This closes the lower end of a steam chamber and holds the water that is boiled there. The datum is the inside floor on the chamber's axis, x to the right, y to the rear.

The chamber wall above has a 386 mm bore and starts 85 mm up. A 16 mm drain pipe leaves at the centre. Two 19.8 mm sockets pass through at (-48, 14) and (48, -4). The heater's two M16 ends pass through at (±24, -34), each with a 24 mm sealing washer inside and a nut 24 mm across flats below. These all need flat seats. The heater is a loop of 120 mm radius with its underside 40 mm up.

The water must reach 66 mm with about 5 litres, and must drain to the middle. Saturated steam works at 134 °C and 0.22 MPa; the water test is at 0.33 MPa. Quantity: 600 a year. We have no deep-drawing press.

A flat disc would fail twice. Filled to 66 mm it would hold 7.7 litres, and 4 mm plate clamped at 193 mm radius would see 0.75 × 0.33 × 193² / 4² = 576 MPa at the test, far over the yield of stainless.

So I make a shallow dish from 4 mm 304 sheet. The middle is flat to about 66 mm radius, then a cone rises at about 20 degrees to the wall. That brings the water down to about 5 litres and sends it toward the drain. The same sum for the flat middle gives 67 MPa before its holes are counted, so the water test has to confirm it.

We have no drawing press, so the dish is spun. The turn into the wall has a 45 mm inside radius, which suits spinning and spreads the bending there. Above it, 11 mm of straight skirt meets the chamber wall squarely.

The socket and heater holes are drilled after spinning and lie within the flat, so washers and nuts seat fully.

The part in FreeCAD (millimetres):

```python
"""Bottom."""

import FreeCAD as App
import Part
from FreeCAD import Vector
from math import sin, tan

BORE = 386
R = BORE / 2
DISH_H = 85
DISH_T = 4
SOCKET_D = 19.8
PIPE_D = 16
DISH = [(PIPE_D / 2 + 0.1, 0), (76, 0, 60), (R, 42, 45), (R, DISH_H)]  # inside face
SUMP_PORTS = {"level": (-48, 14), "cut-out": (48, -4)}
HEATER_LEGS = [(-24, -34), (24, -34)]


def shape(points):
    """Face with straight sides through (x, z), rounded where a point has a radius as its third number."""
    corners, ends = [], [Vector(p[0], 0, p[1]) for p in points]
    for i, p in enumerate(points):
        if len(p) == 2:
            corners.append([ends[i]])
            continue
        a, b = ((ends[k % len(ends)] - ends[i]).normalize() for k in (i - 1, i + 1))
        half = a.getAngle(b) / 2
        middle = (a + b).normalize()
        corners.append([ends[i] + a * (p[2] / tan(half)), ends[i] + middle * (p[2] * (1 / sin(half) - 1)), ends[i] + b * (p[2] / tan(half))])
    edges = []
    for a, b in zip(corners, corners[1:] + corners[:1]):
        if len(a) == 3:
            edges.append(Part.Arc(*a).toShape())
        edges.append(Part.makeLine(a[-1], b[0]))
    return Part.Face(Part.Wire(edges))


def strip(points, thickness):
    """The section of a sheet that lies on the right of a path with left-hand bends."""
    ends = [Vector(p[0], 0, p[1]) for p in points]
    ways = [(b - a).normalize() for a, b in zip(ends, ends[1:])]
    normals = [Vector(w.z, 0, -w.x) for w in ways]
    outside = []
    for p, end, m, n in zip(points, ends, normals[:1] + normals, normals + normals[-1:]):
        q = end + (m + n) * (thickness / (1 + m.dot(n)))
        outside.append((q.x, q.z, *(r + thickness for r in p[2:])))
    return shape(points + outside[::-1])


def drill(d, depth, places):
    """Holes straight down from each place."""
    return [Part.makeCylinder(d / 2, depth, Vector(*at), Vector(0, 0, -1)) for at in places]


SUMP_HOLES = [(*p, SOCKET_D + 0.2) for p in SUMP_PORTS.values()] + [(*p, 16.5) for p in HEATER_LEGS]

bottom = strip(DISH, DISH_T).revolve(Vector(0, 0, 0), Vector(0, 0, 1), 360)
for x, y, d in SUMP_HOLES:
    bottom = bottom.cut(drill(d, 12, [(x, y, 5)]))

result = bottom
Part.show(result)
```
